This plug shuts the rear of a small air cylinder, and the returning piston's rubber bumper lands on it.

All positions are from the body's rear face. The seat is 21 mm in diameter down to 12 mm, then narrows at 30 degrees to the 20 mm bore. A 1 mm circlip sits in a groove from 2.2 to 3.3 mm and holds the plug from behind. The bumper must meet the plug at 13 mm. The seal is an 18 × 1.5 O-ring.

Air at 0.7 MPa pushes the plug out with 242 N. There must be some room to fit the circlip while the plug is pushed in. The outer face shows and sees release spray at up to 60 °C. We need 5,000 a year.

Air holds the plug against the circlip, whose inner side then lies at 3.2 mm. With the bumper's face at 13 mm, the plug is 9.8 mm long. A solid disc of that length carries 242 N easily, so aluminium 6061-T6 turned from bar is enough. It is anodised against the spray.

The barrel is 20.9 mm, which slides into the 21 mm seat. The O-ring groove is 18.6 mm in diameter and leaves 1.2 mm for the 1.5 mm cord, a squeeze of 20 percent. It is 2 mm wide, so the cord has room to spread.

The inner end is a 30 degree cone that matches the seat's ramp. The barrel ends 0.2 mm before that ramp, so the plug can be pushed slightly too far in while the circlip springs into its groove.

The part in CadQuery (millimetres):

```python
"""Rear cap. z = 0 is its outer face, 3.2 mm inside the body's rear face, and z runs into the bore."""

from math import radians, tan
import cadquery as cq

LEAD_IN = 0.3
SEAL_RAMP = 30  # degrees off the axis, where a seal passes
MOUTH_DEPTH = 12
CLIP_X = 2.2
CLIP_T = 1
CAP_D, CAP_STOP_X = 20.9, 13
CAP_FLOAT = 0.2  # its barrel ends so far short of the bore's ramp, which leaves room to fit the circlip
CAP_GROOVE_AT, CAP_GROOVE_W, CAP_GROOVE_D = 4, 2, 18.6
CAP_X = CLIP_X + CLIP_T  # air and bumper hold cap and circlip against the groove's rear wall


def half_section(steps, plane="XZ"):
    """Half the section of a round shape, from its (diameter, height) corners."""
    return cq.Workplane(plane).polyline([(d / 2, h) for d, h in steps]).close()


def groove(surface, d, at, width):
    return [(surface, at), (d, at), (d, at + width), (surface, at + width)]


def cap_outline():
    """Both ends of the cap's cone, which stops on the bore's ramp while the circlip is fitted."""
    barrel = MOUTH_DEPTH - CAP_FLOAT - CAP_X
    length = CAP_STOP_X - CAP_X
    return [(CAP_D, barrel), (CAP_D - 2 * (length - barrel) * tan(radians(SEAL_RAMP)), length)]


cap = half_section([
    (0, 0), (CAP_D - 2 * LEAD_IN, 0), (CAP_D, LEAD_IN), *groove(CAP_D, CAP_GROOVE_D, CAP_GROOVE_AT, CAP_GROOVE_W),
    *cap_outline(), (0, CAP_STOP_X - CAP_X)]).revolve(360, (0, 0), (0, 1))

result = cap
```
